On top of a robot's elbow is an opening through which a belt is reached. Its lid also serves as the place where users mount a valve block.

- The cast housing has a recess of 105 × 101 mm with 10.5 mm corners. Its floor is level, but the housing's top slopes with the casting's draft: the recess is 4 mm deep at most, and 2.4 mm at one long edge. In its floor is a window of 84 × 80 mm. Datum: the recess's centre.
- The housing has four M4 threads, at (±46, 0) and (0, ±44.5).
- The valve block weighs up to 1 kg and has a flat base, with four M6 screws on a 60 mm square. Users fit and remove it repeatedly.
- Nothing that holds the lid may stand in the way of that flat base.
- Oil mist; the joint is bedded on liquid gasket.
- 300 a year.

Two jobs meet here: close the window, and give lasting threads to a bracket that comes and goes. Steel plate does both. I cut it by laser from 6 mm S235, then tap and countersink it.

The lid is 104 × 100 mm with 10 mm corners, 0.5 mm clear of the recess all round, and rests on a 10 mm ledge round the window. At 6 mm thick it stands 2 mm proud where the recess is deepest and 3.6 mm at the shallowest edge, so a flat block seats on the lid and not on the rough casting.

The four M6 holes on the 60 mm square are threaded right through, six full turns of steel, which suits repeated use better than aluminium. They open into the housing, so unused ones need plugs. The M4 holes are countersunk deep enough for the heads to lie just below the surface.

CAD program (FreeCAD, mm):

```python
"""Elbow lid. Closes the belt's window, and is the pad for a valve block; it is bedded on liquid gasket."""

import FreeCAD as App
import Part
from FreeCAD import Vector

CLEAR = {3: 3.4, 4: 4.5, 5: 5.5, 6: 6.6, 8: 9, 10: 11, 12: 13.5, 14: 15.5, 16: 17.5}
SUNK_R = 1.15
Z = Vector(0, 0, 1)


def spots(z, points):
    return [Vector(x, y, z) for x, y in points]


def grid(x, y):
    return [(x, y), (-x, y), (-x, -y), (x, -y)]


LID_SIZE = (104, 100)
LID_T = 6
LID_SCREWS, PAD_SQUARE = [(-46, 0), (46, 0), (0, 44.5), (0, -44.5)], 60
LID_PAD = spots(LID_T, grid(PAD_SQUARE / 2, PAD_SQUARE / 2))


def drilled(places, d, depth):
    """The room that a pattern of holes takes."""
    return [Part.makeCylinder(d / 2, depth, p, -Z) for p in places]


def countersunk(places, d):
    """The room of ISO 10642 heads over a pattern."""
    r = SUNK_R * d
    return [Part.makeCone(r, 0, r, p, -Z) for p in places]


LID_HOLES = spots(LID_T, LID_SCREWS)

lid = Part.makeBox(LID_SIZE[0], LID_SIZE[1], LID_T, Vector(-LID_SIZE[0] / 2, -LID_SIZE[1] / 2, 0))
corners = [e for e in lid.Edges if e.BoundBox.ZLength > LID_T / 2]
lid = lid.makeFillet(10, corners)
lid = lid.cut(drilled(LID_HOLES, CLEAR[4], LID_T) + drilled(LID_PAD, 6, LID_T))
lid = lid.cut(countersunk(LID_HOLES, 4))

result = lid
Part.show(result)
```
